Last gear of the drive that turns a robot cleaner's edge brush, together with the shaft that carries the brush below the gearbox.

Depths run downward from the gearbox's top face.
- Driving pinion: acetal, module 0.8, 14 teeth, 18.4 mm away, teeth from 2.6 to 9.4.
- Upper support: 6.7 mm hole, depth 0 to 2.2.
- Lower support: plain bore, depth 9.2 to 23.5, from 8.2 mm narrowing 0.6° a side.
- Brush hub: 5.5 mm square socket ending at depth 28.2, held from below by one 2.9 × 9.5 thread-forming screw through 2 mm of hub.
- 140 rpm; 0.03 N·m running, 0.12 N·m stalled. The brush tips are 82 mm out.
- Hair, grit and damp from below. 60,000 a year.

Gear, shaft and brush seat are one piece of nylon, so nothing can slip between tooth and brush. Nylon is tough under knocks and runs well against the acetal pinion.

The centre distance calls for 32 teeth. A stall puts 0.12 N·m ÷ 12.8 mm = 9.4 N on them, light work for a 6.4 mm face. A recess round the hub leaves a 2.6 mm web instead of a thick disc.

The 8 mm shaft tapers 0.6° a side, the same as its bore, so the mould gets its draft and the play stays at 0.2 mm on the diameter along the whole 14 mm bearing. A 6.5 mm stub steadies the top. A 10.4 mm hub locates the gear between case and lower bearing.

The shaft is cored 4 mm from above to keep its wall even; twist at stall is then about 1.3 MPa, and about 4 MPa in the bored square. The core meets the screw's pilot, which runs 9.5 mm up from the 5.4 mm square.

The model, in CadQuery:

```python
"""Side brush gear."""

import math
import cadquery as cq

DRAFT = 0.6
PILOT_D = 2.3


def polar(radius, angle):
    return radius * math.cos(math.radians(angle)), radius * math.sin(math.radians(angle))


SEAT_Z = 21  # top of the chassis bosses that carry the modules
CASE_T = 2.2
BOX_H = 15.6
LEVELS = ((2.6, 5.6), (6, 9), (9.4, 13))
PINION_Z = 14
BACKLASH = 0.16  # of the module
SHAFT_D = 8
SQUARE = 5.4
STUB_D = 5.5
REDUCTION = ((0.8, 32, PINION_Z), (0.6, 42, PINION_Z), (0.5, 38, PINION_Z), (0.5, 40, PINION_Z))  # module, wheel, pinion; from the output back
SIDE_HUB_Z = 8.4
SIDE_Z = SEAT_Z + BOX_H


def level(z):
    return cq.Workplane("XY", origin=(0, 0, z))


def level_down(z):
    """A workplane at z that faces down."""
    return cq.Workplane("YX", origin=(0, 0, z))


def teeth(workplane, module, count):
    """Spur gear, 20 degree pressure angle, with a tooth on +x."""
    pitch = module * count / 2
    base, tip, root = pitch * math.cos(math.radians(20)), pitch + module, pitch - 1.25 * module
    involute = lambda r: math.tan(math.acos(base / r)) - math.acos(base / r)
    half = lambda r: math.degrees((math.pi - BACKLASH) / 2 / count + involute(pitch) - involute(max(r, base)))
    foot = max(root, base)
    middle = (foot + tip) / 2
    for k in range(count):
        at = lambda r, side: polar(r, k * 360 / count + side * half(r))
        start = at(root, -1)
        workplane = workplane.lineTo(*start) if k else workplane.moveTo(*start)
        workplane = (
            workplane.lineTo(*at(foot, -1))
            .threePointArc(at(middle, -1), at(tip, -1))
            .lineTo(*at(tip, 1))
            .threePointArc(at(middle, 1), at(foot, 1))
            .lineTo(*at(root, 1))
        )
    return workplane.close()


bottom, top = LEVELS[0][0], LEVELS[1][1]
end = SIDE_Z - SIDE_HUB_Z

# output wheel
gear = teeth(level(bottom), *REDUCTION[0][:2]).extrude(top - bottom)
gear = gear.cut(level_down(top).circle(19 / 2).extrude(top - bottom - 2.6, taper=DRAFT))

hub_d = SHAFT_D + 2.4
gear = gear.union(level(CASE_T + 0.15).circle(hub_d / 2).extrude(bottom - CASE_T - 0.15))
gear = gear.union(level(bottom).circle(hub_d / 2).extrude(top - bottom, taper=DRAFT))  # runs against the lid's boss
gear = gear.union(level(0.2).circle((STUB_D + 1) / 2).extrude(CASE_T + 0.15 - 0.2))
gear = gear.union(level(top).circle(SHAFT_D / 2).extrude(end - 4.6 - top, taper=DRAFT))

square = cq.Sketch().rect(SQUARE, SQUARE).vertices().fillet(0.6)
gear = gear.union(level(end - 4.6).placeSketch(square).extrude(4.6, taper=DRAFT))

# hole for a thread-forming screw, on a tapered core pin: PILOT_D wide a little way in
gear = gear.cut(level_down(end).circle((PILOT_D + 0.06) / 2).extrude(9.5, taper=0.55))
gear = gear.cut(level(0).circle(4 / 2).extrude(end - 9.5, taper=DRAFT))

result = gear
```
